The shoulder of a robot arm is a horizontal steel drum of 377 mm diameter, its axis 355 mm above a flat turntable. Two upright plates carry it. They stand square to the drum's axis, 90 mm apart face to face, and reach 160 mm to each side of it. Each robot needs two of these parts, one to close each open side between the plates, from the turntable up to the drum and no further out than the plates' edges. The shoulder's drive twists the drum with up to 11,000 N m either way, which the pair may have to carry alone as push and pull. All neighbours are weldable steel. That makes 240 a year.

A flat bar does this job: 90 mm wide to fill the gap, 15 mm thick, S355, sawn to length. Its outer face lies flush with the plates' edges, so the pair's middles are 305 mm apart. If they carry the whole twist, each sees 11,000/0.305 = 36 kN, or 27 MPa on 90 x 15 mm.

The top has to meet a round drum. Instead of a hollowed end, the bar gets one straight saw cut at 54°, tangent to the drum at the middle of the bar's thickness. The faces are then about 234 and 254 mm long, the outer one longer. At the edges of the cut the drum curves away by only about 0.5 mm, which a weld bridges.

The model, in CadQuery:

```python
"""Pedestal web, drawn lying down: X runs up from the turntable's top at x = 0, and the outer face is at +Y."""

import cadquery as cq
from math import asin, cos, degrees, radians, sin, tan

TABLE_Z = 450                                  # top of the turntable
SHOULDER = (210, TABLE_Z + 355)
WELD_GAP = 0.08                                # between a cut edge and a round wall; the welder dresses and bridges up to 1 mm, drawn nearly shut
PEDESTAL_HALF, PEDESTAL_T, PEDESTAL_WEB = 160, 15, 90
SHOULDER_DRUM_OD = 377

SHOULDER_UP = SHOULDER[1] - TABLE_Z
DRUM_SEAT = SHOULDER_DRUM_OD / 2 + WELD_GAP


def tangent_cut(near, far):
    """A flat bar runs toward the shoulder drum, its faces near and far from the drum's axis: how far short of the axis its mitred end's middle lies, and the mitre."""
    mitre = round(degrees(asin((near + far) / 2 / DRUM_SEAT)))
    return round((DRUM_SEAT - (near + far) / 2 * sin(radians(mitre))) / cos(radians(mitre)), 1), mitre


WEB_CUT = tangent_cut(PEDESTAL_HALF - PEDESTAL_T, PEDESTAL_HALF)
WEB_LENGTH = SHOULDER_UP - WEB_CUT[0]
length = WEB_LENGTH
t = PEDESTAL_T
width = PEDESTAL_WEB
mitre = WEB_CUT[1]

slant = t / 2 * tan(radians(mitre))
result = (
    cq.Workplane("XY")
    .polyline([(0, -t / 2), (length - slant, -t / 2), (length + slant, t / 2), (0, t / 2)])
    .close()
    .extrude(width / 2, both=True)
)
```
